Close the back of a small electronics housing worn on the forearm, and hold its circuit board in the same move. With z = 0 at the finished outside, the housing's rim lies at z = 1.6 mm and measures 55 × 36 mm; its pocket is 51 × 28 mm with 3 mm corners. The board's near face is at z = 5.6. Pan-head screws, 2.2 × 9.5 mm with heads 4.2 across and 1.8 high, pass through the board at x = ±22, y = 0 into posts behind it. A slide switch on the board reaches the outside at x = -11.5, y = -4.5, and a fingertip must be able to work it, though it may not stand proud. Clothing rubs over this face. Five sets a year need one each.

One pair of screws does both jobs. Two bosses, 6.6 mm across, reach from the lid to the board at 5.6 mm and press it against the posts behind, so the board needs no screws of its own.

The plate is 1.6 mm thick. A lip 1.1 mm high and 1.1 mm thick enters the pocket with 0.2 mm of play and locates the lid before the screws go in. The heads sit 2 mm deep in 4.6 mm recesses, just under the surface, where sleeves can't catch on them.

The switch's slider ends level with the outside, so a plain hole would keep a finger off it. The window is 11 × 7 mm inside and flares by 35° to about 13 × 9 mm outside, a dish that lets the fingertip in.

It is filament-printed in ABS, lying on its outer face. Lip and bosses then stand upward, and the dish narrows gently enough to print without support. Only the seats under the screw heads, rings 1 mm wide, would print over air; each recess gets a little support, which is picked out from the open side.

CAD program (FreeCAD, mm):

```python
"""Middle lid. Its two bosses press the band board against the housing's posts."""

import math

import FreeCAD as App
import Part
from FreeCAD import Vector

FAR = 120  # reach of a cutter that goes through everything
FIT = 0.2  # play a side where one print sits in another
MERGE = 1  # corner radius of the switch's window
LEAD_IN = 0.4  # chamfer along the two short edges of the outer face
SMALL_SCREW, LARGE_SCREW = 2.2, 2.9  # pan-head screws for plastics
CLEAR = {SMALL_SCREW: 2.5, LARGE_SCREW: 3.3}
RECESS = {SMALL_SCREW: 4.6, LARGE_SCREW: 6}
LIP_WALL = 1.1
BAND_WIDTH = 55
BAND_WALL = 1.6
BAND_SIDE = 2
BAND_HINGE_Y = 18
BAND_HINGE_DROP = 4
BAND_HINGE_R = 3
BAND_POST_X = 22
BAND_LID_BOSS_D = 6.6
BAND_LID_SEAT = 2
SWITCH_AT, SWITCH_WINDOW = (-11.5, -4.5), (11, 7)  # the band's switch, whose slider is flush with the back, and its window in the lid
BAND_BOARD_Z = 5.6


def rounded_rectangle(width, height, radius, centre):
    """The wire of a rectangle with round corners, parallel to XY."""
    x, y = width / 2, height / 2
    a, b = x - radius, y - radius
    up = Vector(0, 0, 1)
    return Part.Wire([
        Part.makeLine(centre + Vector(x, -b, 0), centre + Vector(x, b, 0)),
        Part.makeCircle(radius, centre + Vector(a, b, 0), up, 0, 90),
        Part.makeLine(centre + Vector(a, y, 0), centre + Vector(-a, y, 0)),
        Part.makeCircle(radius, centre + Vector(-a, b, 0), up, 90, 180),
        Part.makeLine(centre + Vector(-x, b, 0), centre + Vector(-x, -b, 0)),
        Part.makeCircle(radius, centre + Vector(-a, -b, 0), up, 180, 270),
        Part.makeLine(centre + Vector(-a, -y, 0), centre + Vector(a, -y, 0)),
        Part.makeCircle(radius, centre + Vector(a, -b, 0), up, 270, 360),
    ])


def screw_seat(size, through):
    """Cutter for a screw whose head bears on z = 0: its recess above, its clearance hole below."""
    recess = Part.makeCylinder(RECESS[size] / 2, FAR / 4)
    clearance = Part.makeCylinder(CLEAR[size] / 2, through, Vector(0, 0, -through))
    return recess.fuse(clearance)


BAND_POSTS = [(-BAND_POST_X, 0), (BAND_POST_X, 0)]


def band_pocket(less=0):
    wire = rounded_rectangle(
        BAND_WIDTH - 2 * (BAND_SIDE + less),
        2 * (BAND_HINGE_Y - BAND_HINGE_DROP - less),
        BAND_HINGE_R - less,
        Vector(0, 0, BAND_WALL),
    )
    return Part.Face(wire)


lid = Part.makeBox(BAND_WIDTH, 2 * BAND_HINGE_Y, BAND_WALL, Vector(-BAND_WIDTH / 2, -BAND_HINGE_Y, 0))
short_edges = [
    e for e in lid.Edges
    if abs(e.CenterOfMass.z) < 1e-6 and abs(abs(e.CenterOfMass.x) - BAND_WIDTH / 2) < 1e-6
]
lid = lid.makeChamfer(LEAD_IN, short_edges)

lip_height = Vector(0, 0, LIP_WALL)
lip = band_pocket(FIT).extrude(lip_height).cut(band_pocket(FIT + LIP_WALL).extrude(lip_height))
lid = lid.fuse(lip).removeSplitter()

bosses = [Part.makeCylinder(BAND_LID_BOSS_D / 2, BAND_BOARD_Z, Vector(x, y, 0)) for x, y in BAND_POSTS]
lid = lid.fuse(bosses).removeSplitter()

for x, y in BAND_POSTS:
    seat = screw_seat(SMALL_SCREW, BAND_BOARD_Z)
    seat.Placement = App.Placement(Vector(x, y, BAND_LID_SEAT), App.Rotation(Vector(1, 0, 0), 180))
    lid = lid.cut(seat)

# dished for a fingertip
width, height = SWITCH_WINDOW
flare = BAND_WALL * math.tan(math.radians(35))
window = Part.makeLoft([
    rounded_rectangle(width + 2 * flare, height + 2 * flare, MERGE + flare, Vector(*SWITCH_AT, 0)),
    rounded_rectangle(width, height, MERGE, Vector(*SWITCH_AT, BAND_WALL)),
], True, True)
lid = lid.cut(window).removeSplitter()

result = lid
Part.show(result)
```
